One piece serves at two places in a toy excavator's deck, continuing a plate 75 mm wide, 90 deep and 2 thick; children also build other models on it with 2 mm axles at 5 mm pitch. From its front left corner, one place needs 2 mm screws at (5, 5), (5, 85), (35, 45), (72.5, 2.5) and (72.5, 87.5), and a 2 mm pivot at (42.5, 77.5) that pulls with up to 41 N. The other needs screws at (20, 5), (50, 5), (72.5, 2.5), (2.5, 87.5) and (52.5, 87.5), ties of 1.8 by 0.8 mm at x 7.5 and 32.5 with y 32.5 and 47.5, at x 12.5 and 32.5 with y 72.5 and 87.5, and at x 12.5, 27.5 and 42.5 with y 7.5, and takes 20 N on its left edge; we need 40,000 a year, for wet hands.

The points fall on two sets: odd multiples of 2.5 mm, and multiples of 5 mm. Two interlaced grids at 5 mm pitch therefore serve both places with one shape, and give other models their holes as well.

That makes 476 holes of 2.2 mm, which pass a 2 mm screw and a tie whose diagonal is just under 2 mm. Drilling 19 million holes a year is out of the question, so the plate is injection moulded in ABS, with a core pin for each hole. Water doesn't harm it.

Between diagonal neighbours 1.3 mm of plastic remains, and 1.4 mm at the edges. The outline and the 2 mm thickness follow the neighbouring plate. Four slots of 4.5 by 10 mm lie near the corners, and the grid leaves out the holes that would come within 1.2 mm of them.

The model, in FreeCAD:

```python
"""Base plate."""

import FreeCAD as App
import Part
from FreeCAD import Vector

PITCH = 5
FREE_HOLE = 2.2  # in mouldings: a shaft turns in it, and a screw passes
PLATE_W, PLATE_L, PLATE_T, PLATE_R = 75, 90, 2, 1.5
SLOT_W, SLOT_L, SLOT_R = 4.5, 10, 0.5
SLOT_SIDE, SLOT_END = 7.5, 20  # from the plate's edges to a slot's middle
SLOT_WEB = 1.2


def rounded_box(width, length, height, radius, corner):
    """A box from its low corner, with its upright edges rounded."""
    box = Part.makeBox(width, length, height, corner)
    upright = [e for e in box.Edges if e.BoundBox.XLength < 0.01 and e.BoundBox.YLength < 0.01]
    return box.makeFillet(radius, upright)


def deck_plate(*closed):
    """The perforated plate, without the holes at the places in closed."""
    slots = [(x, y) for x in (SLOT_SIDE, PLATE_W - SLOT_SIDE) for y in (SLOT_END, PLATE_L - SLOT_END)]
    clear = FREE_HOLE / 2 + SLOT_WEB

    def grid(first):
        columns, rows = (int((size - 2 * first) / PITCH) + 1 for size in (PLATE_W, PLATE_L))
        spots = [(first + i * PITCH, first + j * PITCH) for i in range(columns) for j in range(rows)]
        return [(x, y) for x, y in spots if (x, y) not in closed and all(abs(x - u) > SLOT_W / 2 + clear or abs(y - v) > SLOT_L / 2 + clear for u, v in slots)]

    plate = rounded_box(PLATE_W, PLATE_L, PLATE_T, PLATE_R, Vector(0, 0, 0))
    cutters = [
        rounded_box(SLOT_W, SLOT_L, 2 * PLATE_T, SLOT_R, Vector(x - SLOT_W / 2, y - SLOT_L / 2, -PLATE_T / 2))
        for x, y in slots
    ]
    cutters += [
        Part.makeCylinder(FREE_HOLE / 2, 2 * PLATE_T, Vector(x, y, -PLATE_T / 2))
        for x, y in grid(PITCH / 2) + grid(PITCH)
    ]
    return plate.cut(cutters)


result = deck_plate()
Part.show(result)
```
